- Carries a camera gimbal below and its controller above, ahead of an aircraft's body.
- Datum: gimbal's yaw axis; forward is positive.
- Support: two risers, 6 mm wide, at x = ±35, under the plate from -31 to -14, with M3 threads at -17.35.
- Two rails, 10 mm wide, lie on top at x = ±35, with M3 screws at -17.35 and 19.55. Their other holes run on through the plate: 5.5 mm at -23.5, -11.2, 1.1, 13.4 and 25.7; 2 mm at -5.05 and 7.25.
- Gimbal: four M3 screws at x = ±17.3, at 1 and 27, with 2 mm spacers below.
- Safety pins at -36 and 36 on the midline have heads 10 mm across that rise 0.7 mm above the plate's underside.
- Controller: 42 × 31 mm, centred at -18, taped down.
- Load: 265 g at 2.9 g, 7.5 N.
- 300 a year; no moulds.

This is a short cantilever with many holes and little load. Routed phenolic laminate, 2 mm thick, is light and needs no tooling.

The width is 80 mm, flush with the outer edges of the rails. The front edge stops at 31, where the front pin's head begins. The rear edge is at -34, just behind the controller.

The weakest row near the risers has two 5.5 mm holes and leaves 69 mm of width. With all 7.5 N at the foremost screws, 38 mm away, the stress is 7.5 × 38 / (69 × 2² / 6) = 6 MPa, before the rails help.

The rear pin's head overlaps the plate's edge. I cut an 11 mm round recess, 0.8 mm deep, into the underside there. It clears the head by 0.1 mm and leaves 1.2 mm of laminate. All screw holes are 3.2 mm. A slot 2.5 mm wide lies on the midline ahead of the yaw axis.

The model, in OpenSCAD:

```openscad
// Nose plate. Forward is -y here, and the gimbal's yaw axis stands at y = -129; the underside is at z = 0.

$fn = 96;
eps = 0.01;

CLEAR_3 = 3.2;
PLATE_T = 2;
RISER_X = 35;
NOSE_HALF = 40;
NOSE_Y = [-160, -95];
NOSE_CORNER = 3.5;
NOSE_SLOT = [[0, -136], [0, -154.5], 2.5];
NOSE_SCREW_X = 17.3;
NOSE_SCREW_Y = [-130, -156];
RAIL_HOLE_D = 5.5;
RAIL_FIRST = -105.5;
RAIL_PITCH = 12.3;
RAIL_HOLES = 5;
RAIL_SMALL_D = 2;
RAIL_BIG_Y = [for (k = [0 : RAIL_HOLES - 1]) RAIL_FIRST - k * RAIL_PITCH];
RAIL_SCREW_Y = [for (k = [0.5, 3.5]) RAIL_FIRST - k * RAIL_PITCH];
RAIL_SMALL_Y = [for (k = [1.5, 2.5]) RAIL_FIRST - k * RAIL_PITCH];
YAW_Y = -129;
DAMPER_R = 36;
DROP_HEAD = [10, 1.2];
DROP_RECESS = [0, YAW_Y + DAMPER_R, DROP_HEAD[0] + 1, 0.8];  // x, y, diameter and depth: room for the rear pin's head under the nose plate

module outline() {
    offset(r = NOSE_CORNER)
        translate([-NOSE_HALF + NOSE_CORNER, NOSE_Y[0] + NOSE_CORNER])
            square([2 * (NOSE_HALF - NOSE_CORNER), NOSE_Y[1] - NOSE_Y[0] - 2 * NOSE_CORNER]);
}

module slot(start, end, width) {
    hull()
        for (p = [start, end])
            translate(p) circle(d = width);
}

module holes(diameter, columns, rows) {
    for (x = columns, y = rows)
        translate([x, y]) circle(d = diameter);
}

module rail_holes(columns) {
    holes(RAIL_HOLE_D, columns, RAIL_BIG_Y);
    holes(CLEAR_3, columns, RAIL_SCREW_Y);
    holes(RAIL_SMALL_D, columns, RAIL_SMALL_Y);
}

module plate() {
    difference() {
        linear_extrude(PLATE_T)
            difference() {
                outline();
                slot(NOSE_SLOT[0], NOSE_SLOT[1], NOSE_SLOT[2]);
                rail_holes([RISER_X, -RISER_X]);
                holes(CLEAR_3, [NOSE_SCREW_X, -NOSE_SCREW_X], NOSE_SCREW_Y);
            }
        translate([DROP_RECESS[0], DROP_RECESS[1], -eps])
            cylinder(d = DROP_RECESS[2], h = DROP_RECESS[3] + eps);
    }
}

plate();
```
